An HTD 8M toothed belt, 50 mm wide, drives a helicopter's gearbox from a 32-tooth pulley at 6,500 rpm, and this part must turn the gearbox's freewheel at 4,000 rpm with up to 98 Nm. Measured aft from the freewheel's front face, its steel outer ring is 68 mm in diameter and 54 mm long with a seat for an 8 x 7 x 45 mm key, the belt runs from 2 to 52 mm, and a fixed housing stands 6 mm ahead; a steel keeper plate, 98 mm across with four 5.5 mm holes on an 86 mm circle, closes the aft end. The ring must not creep out forward or come loose up to 100 °C, in a dusty engine bay; 30 are needed a year.

The speeds ask for 32 x 6,500 / 4,000 = 52 teeth, about 131 mm over the tips. I turn the pulley from toothed 6061 bar, which saves cutting teeth for 30 pieces. Bare, its teeth would wear fast in the dust, so they are hard anodised 0.03 to 0.05 mm thick, with the bore, the keyway and the threads masked.

Aluminium grows more than the steel ring, so the bore is 0.07 mm under 68. The difference in growth uses that up after 0.07 / (68 x 12.1e-6) = 85 K, so the seat stays tight to 105 °C if the fit is no looser than that. At 100 °C only 0.07 - 80 x 68 x 12.1e-6 = 0.004 mm of it is left, less than the usual tolerance of ring and bore. So each bore is finished to its own ring, 0.07 to 0.09 mm under the measured diameter. A keyway carries the torque whatever the fit does.

A lip 3 mm thick with a 60 mm bore stops the ring in front, and leaves 3 mm to the housing. Behind, four M5 threads 12 mm deep take the keeper. Eight 18 mm holes lighten the body and leave 5 mm of wall to bore and tooth roots. The threads sit between them.

The model, in CadQuery:

```python
"""Input pulley. Z runs aft along its axis, and the freewheel's front face lies at z = 190."""
# the teeth are hard anodised 0.03 to 0.05 thick; bore, keyway and threads are masked

import math
import cadquery as cq

PITCH = {3: 0.5, 4: 0.7, 5: 0.8, 6: 1, 8: 1.25, 10: 1.5, 12: 1.75, 14: 2, 16: 2}  # ISO 261 coarse threads
KEY_8 = (8, 7, 45, 4)
BELT_PITCH = 8
INPUT_TEETH = 52
BELT_CORD = 0.69
FREEWHEEL_SPAN = (190, 244)
FREEWHEEL_D = 68
INPUT_PULLEY_SPAN = (187, FREEWHEEL_SPAN[1])
FREEWHEEL_SEAT, KEEPER_PCD = FREEWHEEL_D - 0.07, 86  # the pulley is shrunk on, and stays tight to 105 C if its bore is finished at least 0.07 under the measured ring


def rounded(before, corner, after, radius):
    """Start, middle and end of the arc that rounds a corner."""
    a, b = (before - corner).normalized(), (after - corner).normalized()
    half = a.getAngle(b) / 2
    cut = radius / math.tan(half)
    middle = corner + (a + b).normalized() * (radius / math.sin(half) - radius)
    return corner + a * cut, middle, corner + b * cut


def tap(body, pcd, count, z, m, depth, start=0):
    """Blind threads, with the core hole running on under them."""
    places = cq.Workplane("XY", origin=(0, 0, z)).polarArray(pcd / 2, start, 360, count)
    threads = places.circle(m / 2).extrude(-depth)
    places = cq.Workplane("XY", origin=(0, 0, z)).polarArray(pcd / 2, start, 360, count)
    cores = places.circle((m - PITCH[m]) / 2).extrude(-(depth + 3 * PITCH[m]))
    return body.cut(threads).cut(cores)


def key_top(shaft, key):
    return shaft / 2 - key[3] + key[1] + 0.3


def pulley_radius(teeth):
    return teeth * BELT_PITCH / 2 / math.pi - BELT_CORD


def pulley_section(teeth, z):
    """Toothed bar for an HTD 8M belt."""
    radius = pulley_radius(teeth)
    land = math.sqrt(radius**2 - 3.1**2)
    turns = [2 * math.pi * k / teeth for k in range(teeth)]
    corners = [(land, -3.1, 0.7), (radius - 3.5, -2.45, 2.2), (radius - 3.5, 2.45, 2.2), (land, 3.1, 0.7)]
    points = [
        (cq.Vector(x * math.cos(a) - y * math.sin(a), x * math.sin(a) + y * math.cos(a), 0), r)
        for a in turns
        for x, y, r in corners
    ]
    arcs = [
        rounded(points[k - 1][0], corner, points[(k + 1) % len(points)][0], r)
        for k, (corner, r) in enumerate(points)
    ]
    first, middle, end = arcs[0]
    bar = cq.Workplane("XY", origin=(0, 0, z)).moveTo(first.x, first.y)
    bar = bar.threePointArc((middle.x, middle.y), (end.x, end.y))
    for begin, middle, end in arcs[1:]:
        bar = bar.lineTo(begin.x, begin.y).threePointArc((middle.x, middle.y), (end.x, end.y))
    return bar.close()


INPUT_PULLEY_BORE = [(FREEWHEEL_D + 1, INPUT_PULLEY_SPAN[1]), (FREEWHEEL_SEAT, INPUT_PULLEY_SPAN[1] - 0.5), (FREEWHEEL_SEAT, FREEWHEEL_SPAN[0]), (60, FREEWHEEL_SPAN[0]), (60, INPUT_PULLEY_SPAN[0])]

length = INPUT_PULLEY_SPAN[1] - INPUT_PULLEY_SPAN[0]

windows = (
    cq.Workplane("XY", origin=(0, 0, INPUT_PULLEY_SPAN[0]))
    .polarArray(48, 22.5, 360, 8)
    .circle(9)
    .extrude(length)
)
bore = (
    cq.Workplane("XZ")
    .polyline([(d / 2, z) for d, z in [*INPUT_PULLEY_BORE, *((0, z) for z in INPUT_PULLEY_SPAN)]])
    .close()
    .revolve(360, (0, 0, 0), (0, 1, 0))
)
keyway = (
    cq.Workplane("XY", origin=(0, 0, INPUT_PULLEY_SPAN[0]))
    .rect(key_top(FREEWHEEL_D, KEY_8), KEY_8[0], centered=(False, True))
    .extrude(length)
)

pulley = (
    pulley_section(INPUT_TEETH, INPUT_PULLEY_SPAN[0])
    .extrude(length)
    .cut(windows)
    .cut(bore)
    .cut(keyway)
)
pulley = tap(pulley, KEEPER_PCD, 4, FREEWHEEL_SPAN[1], 5, 12, start=45)

result = pulley
```
